Tubular link between a robot's elbow and its wrist reducer; three nested shafts run through it.

- Datum: the elbow's front face, x forward, y left, z up; angles run from y toward z.
- Elbow: 178 mm bore, 8 mm deep; M12 screws from behind, five on a 210 mm circle at 20, 90, 240, 315 and 345° and one on 204 mm at 157°; a 10 mm dowel at 270° on 210 mm.
- Reducer: seats at x = 753, pilot 186 mm reaching 40 mm back, twelve M8 threads on a 208 mm circle facing rearward. It must come off with the wrist.
- Outer shaft: bearing 90 mm outside at x = 18 to 28; seals 85 mm outside at 30 to 40 and 68 mm at 689 to 699.
- Grease at both ends, dry between.
- Loads: 2,060 N at x = 1,276 and 83 kg at about 1,050, doubled when starting.
- 400 a year.

Bending is greatest where the tube leaves the root flange, 58 mm from the elbow: 2,060 × 1.218 + 814 × 0.99 = 3,300 N·m. A tube 154 mm outside with 8 mm walls has a section modulus of 127,000 mm³, so it bears 26 MPa at rest and 52 when starting. Ductile iron takes that easily.

The tube widens to 242 mm at the root for the M12 threads, and to a 240 mm bell for the reducer. Two cast walls inside hold the seals and the root bearing, and keep the tube dry. Holes through them hold the machining fixture and are plugged later.

The M8 screws go in from behind the bell, where a ring is milled for their heads. With them out, the reducer leaves with the wrist.

It is sand-cast from a split pattern over one core, then each end is milled standing.

The model, in CadQuery:

```python
"""Forearm. Its x = 0 lies 232 behind the elbow's front face."""

import math
import cadquery as cq


def ring(d, count, start=0.0):
    """Evenly spaced places on a circle."""
    return spots_at(d, [start + 360 * k / count for k in range(count)])


def spots_at(d, angles):
    return [(d / 2 * math.cos(math.radians(a)), d / 2 * math.sin(math.radians(a))) for a in angles]


STOCK = 3  # machining stock on castings
LEAD = 1  # lead-in on bores
EDGE = 0.5  # chamfer on turned ends
FLOAT = 0.015  # play of the root bearing's outer ring in its bore: G6
END_PLAY = 0.3  # of the three shafts' bearings between elbow and forearm
PILOT_PLAY = 0.12  # play of the large spigots
PLUG = 10
PLUG_THREAD = 14
B6814_OUTER, B6814_WIDTH = 90, 10
MASTER_PIN, MASTER_DEPTH = 6, 8  # J1 and J3 to J6 stand at zero when a gauge's two pins enter a reamed hole on each side of the joint
J4_SEAT, J4_PILOT = 985, (186, 945)  # pilot: (d, level)
J4_CASE_SCREWS, J4_CASE_SCREWS_SEAT = ring(208, 12, 15), 907  # from behind the bell, so that the wrist comes off with its reducer
GEARBOX_FRONT = 232
FOREARM_SCREWS = spots_at(210, (20, 90, 240, 315, 345)) + spots_at(204, (157,))  # from behind
FOREARM_DOWELS = spots_at(210, (270,))
FOREARM_SPIGOT = (178, 226)
FOREARM_PADS, FOREARM_PADS_SIZE, FOREARM_PADS_FACE = [(470, 30), (470, -30)], (70, 24), 80
TUBE_R = 77
FOREARM_SKIN = [(119, GEARBOX_FRONT - STOCK + 1), (121, 262, 7), (96, 266, 10), (TUBE_R, 290, 40), (TUBE_R, 850, 30), (93, 872, 20),
                (94, J4_CASE_SCREWS_SEAT - STOCK - 1, 2), (113, J4_CASE_SCREWS_SEAT - STOCK + 1), (120, 925, 50), (120, J4_SEAT + STOCK / 2)]  # r, x
ROOT_BEARING, ROOT_WALL, BELL_WALL = 250, (242, 276), (916, 932)  # the tube between the two walls is dry
FOREARM_ROOM = [(69, ROOT_WALL[1] + 2, 6), (69, 860, 30), (80, 884, 20), (80, BELL_WALL[0] - 2, 6)]
ROOT_SEAL_OUTER, BELL_SEAL_OUTER, SEAL_WIDTH = 85, 68, 10
ROOT_SEAL_AT = ROOT_BEARING + B6814_WIDTH + 2
ROOT_SHOULDER = ROOT_BEARING + B6814_WIDTH + END_PLAY
CORE_HOLES = ring(114, 4, 45)  # through both walls, for the fixture's screws; plugged afterwards


def turned(profile):
    """Revolves a profile of (r, level) or (r, level, radius) about the x axis. It starts at a sharp corner."""
    places = [cq.Vector(p[0], p[1]) for p in profile]
    section = cq.Workplane(cq.Plane((0, 0, 0), (0, 0, -1), (0, -1, 0))).moveTo(*profile[0])
    for k in range(1, len(profile)):
        here = places[k]
        if len(profile[k]) == 2:
            section = section.lineTo(here.x, here.y)
            continue
        back = (places[k - 1] - here).normalized()
        on = (places[(k + 1) % len(places)] - here).normalized()
        r, half = profile[k][2], back.getAngle(on) / 2
        start = here + back * (r / math.tan(half))
        middle = here + (back + on).normalized() * (r * (1 / math.sin(half) - 1))
        end = here + on * (r / math.tan(half))
        section = section.lineTo(start.x, start.y).threePointArc((middle.x, middle.y), (end.x, end.y))
    return section.close().revolve(360, (0, 0, 0), (0, 1, 0))


def solid(profile):
    """Closes a profile to its axis."""
    return [(0, profile[0][1]), *profile, (0, profile[-1][1])]


def holes(spots, d, start, end):
    """Round cutters along x."""
    return cq.Workplane("YZ", origin=(start, 0, 0)).pushPoints(spots).circle(d / 2).extrude(end - start)


# casting
spigot, end = FOREARM_SPIGOT[0] / 2 + STOCK, FOREARM_SPIGOT[1] - STOCK
forearm = turned(solid([(76, end), (spigot, end + 1), (spigot, FOREARM_SKIN[0][1] - 2), *FOREARM_SKIN, (90, J4_SEAT + STOCK)]))

pad_outline = cq.Sketch().rect(*FOREARM_PADS_SIZE).vertices().fillet(11)
for u, v in FOREARM_PADS:  # for the user's cables
    pad = (
        cq.Workplane("XY", origin=(u, v, 60))
        .placeSketch(pad_outline)
        .extrude(FOREARM_PADS_FACE - 60, taper=3)
        .faces(">Z").edges().fillet(3)
    )
    # the seam between pad and tube is rounded
    forearm = (
        forearm.union(pad)
        .edges()
        .filter(lambda e: all(
            abs(math.hypot(p.y, p.z) - TUBE_R) < 0.01 and abs(p.x - u) < 40 and p.y * v > 0
            for p in (e.startPoint(), e.endPoint())
        ))
        .fillet(3)
    )

boss = (
    cq.Workplane("YZ", origin=(256, -100, 0))
    .placeSketch(cq.Sketch().rect(22, 26).vertices().fillet(6))
    .extrude(272 - 256, taper=5)
    .faces(">X").edges().fillet(2)
)
forearm = forearm.union(boss)

root, bell = ROOT_SEAL_OUTER / 2 - STOCK, BELL_SEAL_OUTER / 2 - STOCK
room = turned([(0, 130), (78, 150), (78, ROOT_WALL[0] - 8), (70, ROOT_WALL[0]), (root, ROOT_WALL[0]), (root, ROOT_WALL[1]), *FOREARM_ROOM,
               (bell, BELL_WALL[0]), (bell, BELL_WALL[1]), (90, BELL_WALL[1], 4), (90, 1060), (0, 1080)])
forearm = forearm.cut(room)

# plugged core holes
forearm = (
    forearm
    .cut(holes(CORE_HOLES, PLUG, ROOT_WALL[0] - 3, ROOT_WALL[0] + PLUG_THREAD))
    .cut(holes(CORE_HOLES, PLUG - 1, ROOT_WALL[0], ROOT_WALL[1] + 3))
    .cut(holes(CORE_HOLES, PLUG, BELL_WALL[1] - PLUG_THREAD, BELL_WALL[1] + 3))
    .cut(holes(CORE_HOLES, PLUG - 1, BELL_WALL[0] - 3, BELL_WALL[1]))
)

# root: spigot, bearing and seal
r, face = (FOREARM_SPIGOT[0] - PILOT_PLAY) / 2, FOREARM_SPIGOT[1]
forearm = forearm.cut(turned([(0, face - STOCK - 1), (124, face - STOCK - 1), (124, GEARBOX_FRONT), (r, GEARBOX_FRONT),
                              (r, face + EDGE), (r - EDGE, face), (0, face)]))
bearing_r, seal_r = (B6814_OUTER + FLOAT) / 2, ROOT_SEAL_OUTER / 2
forearm = forearm.cut(turned(solid([
    (bearing_r + LEAD + 0.5, ROOT_WALL[0] - 0.5), (bearing_r, ROOT_WALL[0] + LEAD), (bearing_r, ROOT_SHOULDER),
    (seal_r + EDGE, ROOT_SHOULDER), (seal_r, ROOT_SHOULDER + EDGE), (seal_r, ROOT_SEAL_AT + SEAL_WIDTH)])))
forearm = forearm.cut(holes(FOREARM_SCREWS, 12, GEARBOX_FRONT, 251.5))
forearm = forearm.cut(holes(FOREARM_DOWELS, 10, GEARBOX_FRONT - 1, GEARBOX_FRONT + 13))

# bell: the face and the pilot bore that take the reducer's case, its screws and the seal
pilot_r = J4_PILOT[0] / 2
forearm = forearm.cut(turned(solid([
    (pilot_r, J4_PILOT[1] - 2), (pilot_r, J4_SEAT - LEAD), (pilot_r + LEAD, J4_SEAT), (123, J4_SEAT), (123, J4_SEAT + STOCK + 1)])))
forearm = forearm.cut(holes(J4_CASE_SCREWS, 9, J4_CASE_SCREWS_SEAT - 5, J4_SEAT))
undercut = (
    cq.Workplane("YZ", origin=(J4_CASE_SCREWS_SEAT - 6, 0, 0))
    .circle(246 / 2).circle(192 / 2)
    .extrude(6)
)
forearm = forearm.cut(undercut)
seal_r = BELL_SEAL_OUTER / 2
forearm = forearm.cut(turned(solid([
    (seal_r, BELL_WALL[1] - SEAL_WIDTH - 1), (seal_r, BELL_WALL[1] - LEAD), (seal_r + LEAD + 0.5, BELL_WALL[1] + 0.5)])))

# port and master hole in the bell's rim
port = (
    cq.Workplane("XZ", origin=(938, 123, 0)).circle(PLUG / 2).extrude(3 + PLUG_THREAD)
    .union(cq.Workplane("XZ", origin=(938, 120, 0)).circle((PLUG - 1) / 2).extrude(120 - 86))
)
master_hole = cq.Workplane("XY", origin=(975, 0, 120 - MASTER_DEPTH)).circle(MASTER_PIN / 2).extrude(MASTER_DEPTH + 1)

result = forearm.cut(port).cut(master_hole)
```
